- Carries a gearmotor, and through its shaft one wheel of a mobile robot.
- Datum: the deck's top surface at the edge of the wheel notch, on the wheel's centreline. Nothing but screw heads and the motor's boss may stand outboard of it.
- Deck: 5.5 mm holes 14 and 44 mm inboard, 15 mm to each side, screwed from below.
- Gearmotor: 37 mm round, level, pointing inboard, axis 21 mm up. Its face has six M3 threads on a 31 mm circle, the first level with the axis. A 12 mm boss sits 7 mm above the axis.
- Above: a tray, underside 45 mm up, with M4 screws from above, 8 mm inboard and 15 mm to each side.
- Load: 100 N upward, 30 mm outboard; 1.6 N m of wheel torque.
- 1,200 a year, indoors.

The wheel's load tries to fold the upright inward, so stiffness at the lower corner decides. I use 1.9 mm DC01 steel, laser cut and folded at 1 mm radius: aluminium of that thickness would give three times as much.

At the lower bend, 100 N x 31 mm acts on a section 39 mm wide: 3,100 / 23.6 = about 131 MPa. That is close to the 140 MPa I allow for this steel, but it is a peak load, and the tray also braces the top. Cheeks 14 mm deep stiffen the wall and 10 mm ribs the foot.

Wall, foot and top flange come from one blank and fold up 46 mm wide. The gearbox's underside is 2.5 mm above the deck, so it clears the foot by 0.6 mm. Nuts can't go under it; pressed-in M5 nuts at ±15 mm stand beside its curve instead. Two pressed M4 nuts in the top take the tray. Four motor screws are used, with a 12.4 mm hole for the boss.

The model, in CadQuery:

```python
"""Motor bracket."""

import math
import cadquery as cq

SHEET_T = 1.9
STEEL_BEND_R = 1
CLEAR = {2.2: 2.4, 3: 3.4, 4: 4.5, 5: 5.5}
CLINCH = {4: (5.4, 7.9), 5: (6.4, 8.7)}  # shank and body of the self-clinching nuts
GEARBOX_BOLT_R = 15.5
SHAFT_OFFSET = 7
NOSE_D = 12
MOTOR_SCREW_ANGLES = (60, 120, 240, 300)
NOTCH_R = 116  # floor of the wheel notches, and outer face of the brackets
BRACKET_W, BRACKET_H, BRACKET_FOOT = 46, 45, 53
BRACKET_TOP, BRACKET_CHEEK, BRACKET_RIB = 15, 14, 10
MOTOR_H = 21  # the gearbox's axis above the base deck
FOOT_BOLTS = [(r, v) for r in (72, 102) for v in (-15, 15)]
TRAY_BOLTS = [(108, v) for v in (-15, 15)]


def polar(angle, out, across=0):
    a = math.radians(angle)
    return out * math.cos(a) - across * math.sin(a), out * math.sin(a) + across * math.cos(a)


back, gap = SHEET_T + STEEL_BEND_R, 0.5
wide, high, long = BRACKET_W - 2 * back, BRACKET_H - 2 * back, BRACKET_FOOT - back


def fold(section, x, y, sx, sy, width):
    """A bend about (x, y) in the section plane, in the quadrant given by the signs sx and sy."""
    s = math.sqrt(0.5)
    inner = STEEL_BEND_R
    return (
        section.moveTo(x + sx * back, y)
        .threePointArc((x + sx * back * s, y + sy * back * s), (x, y + sy * back))
        .lineTo(x, y + sy * inner)
        .threePointArc((x + sx * inner * s, y + sy * inner * s), (x + sx * inner, y))
        .close()
        .extrude(width / 2, both=True)
    )


wall = (
    cq.Workplane("YZ", origin=(0, 0, MOTOR_H))
    .moveTo(0, BRACKET_H / 2 - MOTOR_H)
    .rect(wide, high)
    .moveTo(0, SHAFT_OFFSET)
    .circle(NOSE_D / 2 + 0.2)
    .pushPoints([polar(a, GEARBOX_BOLT_R) for a in MOTOR_SCREW_ANGLES])
    .circle(CLEAR[3] / 2)
    .extrude(-SHEET_T)
)

foot = (
    cq.Workplane("XY")
    .moveTo(-back - long / 2, 0)
    .rect(long, wide)
    .pushPoints([(r - NOTCH_R, v) for r, v in FOOT_BOLTS])
    .circle(CLINCH[5][0] / 2)
    .extrude(SHEET_T)
)
foot_bend = fold(cq.Workplane("XZ"), -back, back, 1, -1, wide - 2 * gap)

top = (
    cq.Workplane("XY", origin=(0, 0, BRACKET_H - SHEET_T))
    .moveTo(-(back + BRACKET_TOP) / 2, 0)
    .rect(BRACKET_TOP - back, BRACKET_W)
    .pushPoints([(r - NOTCH_R, v) for r, v in TRAY_BOLTS])
    .circle(CLINCH[4][0] / 2)
    .extrude(SHEET_T)
)
top_bend = fold(cq.Workplane("XZ"), -back, BRACKET_H - back, 1, 1, wide)

# cheeks of the wall and ribs of the foot, mitred where they meet
cheek = (
    cq.Workplane("XZ", origin=(0, BRACKET_W / 2, 0))
    .polyline([
        (-back, BRACKET_H - back - gap),
        (-back, back + gap),
        (-BRACKET_RIB, BRACKET_RIB + gap),
        (-BRACKET_CHEEK, BRACKET_RIB + gap),
        (-BRACKET_CHEEK, BRACKET_H - back - gap),
    ])
    .close()
    .extrude(SHEET_T)
)
cheek_bend = fold(
    cq.Workplane("XY", origin=(0, 0, BRACKET_H / 2)), -back, wide / 2, 1, 1, high - 2 * gap
)

rib = (
    cq.Workplane("XZ", origin=(0, BRACKET_W / 2, 0))
    .polyline([
        (-BRACKET_FOOT, back),
        (-back - gap, back),
        (-BRACKET_RIB - gap, BRACKET_RIB),
        (-BRACKET_FOOT, BRACKET_RIB),
    ])
    .close()
    .extrude(SHEET_T)
)
rib_bend = fold(
    cq.Workplane("YZ", origin=(-(BRACKET_FOOT + back + gap) / 2, 0, 0)),
    wide / 2, back, 1, -1, long - gap,
)

bracket = wall.union(foot_bend).union(foot).union(top_bend).union(top)
for bend, flange in ((cheek_bend, cheek), (rib_bend, rib)):
    side = bend.union(flange)
    bracket = bracket.union(side).union(side.mirror("XZ"))

result = bracket
```
